Please design the roof of a steel meter box that hangs outdoors in the rain. The box below it is 203 wide, with 3 mm outside radii on its two rear corners; its walls end 3 below the roof's top face. Bosses hold the box's rear face 6 off the building's wall. Taking the box's rear face as datum, the removable cover's front face is at 88.5. That cover is 201.4 wide, its top edge is 4.5 below the roof's top face, and it must tuck in behind the roof's front edge and come out again when lowered a few millimetres.

A conduit hub bolts on top, centred 42 from the rear face: 70 opening, four M5 screws on an 84 circle, at 45 degrees to the box's sides. No water may get in at the corners or under the hub. We make 100,000 a year.

Water decides the form. A folded roof has open corners that need sealing, so this one is drawn from 1.5 mm galvanised DX51D, with closed corners and a skirt that laps outside the walls. The skirt is 13.5 deep, shallow enough to draw easily, and laps the walls by 10.5, which leaves room for spot welds.

At the front the lip is only 8 deep. It covers the cover's top edge by 3.5, so a small drop frees it, and its inside face stands 1 mm ahead of the cover.

The hub opening is drawn up into a collar 3.5 high with a 70 bore, so water lying on the roof can't run in. The four M5 holes have 1.5 mm drawn collars, which give 3 mm of thread where plain sheet would give 1.5. They are drawn down into the box: standing up in the hub's seat, they would hold the foot off the roof with a gap of 1.5 all round, and rain could blow in under it. They end 3 below the roof's top face, 1.5 above the cover's top edge.

The opening's collar does stand up in the seat, 73 across and 3.5 high, and a plain flat foot would rest on it. The hub's designer is therefore asked for a recess in the foot, 75 across and 4 deep, and a flat gasket that stays at least 1 thick when tightened, with a 76 opening and 5 mm holes that fit closely round the screws. The gasket seals on the flat roof and lifts the foot clear of the radius at the collar's root, which is 76 across. The model below is of the roof alone.

CAD program (build123d, mm):

```python
"""Top cap."""

from build123d import *

T, R = 1.5, 1.5  # sheet and inside bend radius
RO = R + T
WIDTH = 203
SCREW_D, COLLAR_H = 5, 1.5  # M5 in extruded collars, DIN 7952
CAP_FRONT, CAP_SKIRT, CAP_LIP = 91, 13.5, 8
HUB_Y, HUB_D, HUB_H, HUB_PCD = -42, 70, 3.5, 84  # face for a bolt-on conduit hub with a 3-5/16 in bolt circle
HUB_SCREWS = [Pos(0, HUB_Y) * place for place in PolarLocations(HUB_PCD / 2, 4, 45)]
UP = (Align.CENTER, Align.CENTER, Align.MIN)
CUT = Mode.SUBTRACT


def cap_sheet(skirt=CAP_SKIRT):
    """The cap as drawn, before it is trimmed: closed corners that fit over the body's bends, and the hub's collar."""
    with BuildPart() as sheet:
        for inset, mode in ((0, Mode.ADD), (T, CUT)):
            with BuildPart(mode=Mode.PRIVATE) as form:
                with BuildSketch(Plane.XY.offset(-inset)):
                    with Locations((0, (T - CAP_FRONT) / 2)):
                        RectangleRounded(WIDTH + 2 * (T - inset), CAP_FRONT + T - 2 * inset, RO + T - inset)
                extrude(amount=-skirt)
                fillet(form.edges().group_by(Axis.Z)[-1], RO - inset)
                with Locations((0, HUB_Y, -inset)):
                    Cylinder(HUB_D / 2 + T - inset, HUB_H + 2 * T, align=UP)
                fillet(form.edges().filter_by(GeomType.CIRCLE).group_by(SortBy.RADIUS)[-1].sort_by(Axis.Z)[0], R + inset)
            add(form.part, mode=mode)
        for place in HUB_SCREWS:  # these collars are drawn down, so that the hub's seat stays flat
            with Locations(place * Pos(0, 0, -T - COLLAR_H)):
                Cylinder((SCREW_D + T) / 2, COLLAR_H, align=UP)
    return sheet.part


with BuildPart() as cap:
    add(cap_sheet())
    split(bisect_by=Plane.XY.offset(HUB_H), keep=Keep.BOTTOM)
    with BuildSketch(Plane.YZ):  # the front lip is shallower than the skirt
        corner = RO + T - CAP_FRONT
        Polygon((-CAP_FRONT, -CAP_LIP), (corner, -CAP_LIP), (corner + RO, -CAP_SKIRT), (-CAP_FRONT, -CAP_SKIRT), align=None)
    extrude(amount=WIDTH, both=True, mode=CUT)
    with Locations(HUB_SCREWS):
        Hole(SCREW_D / 2)

result = cap.part
```
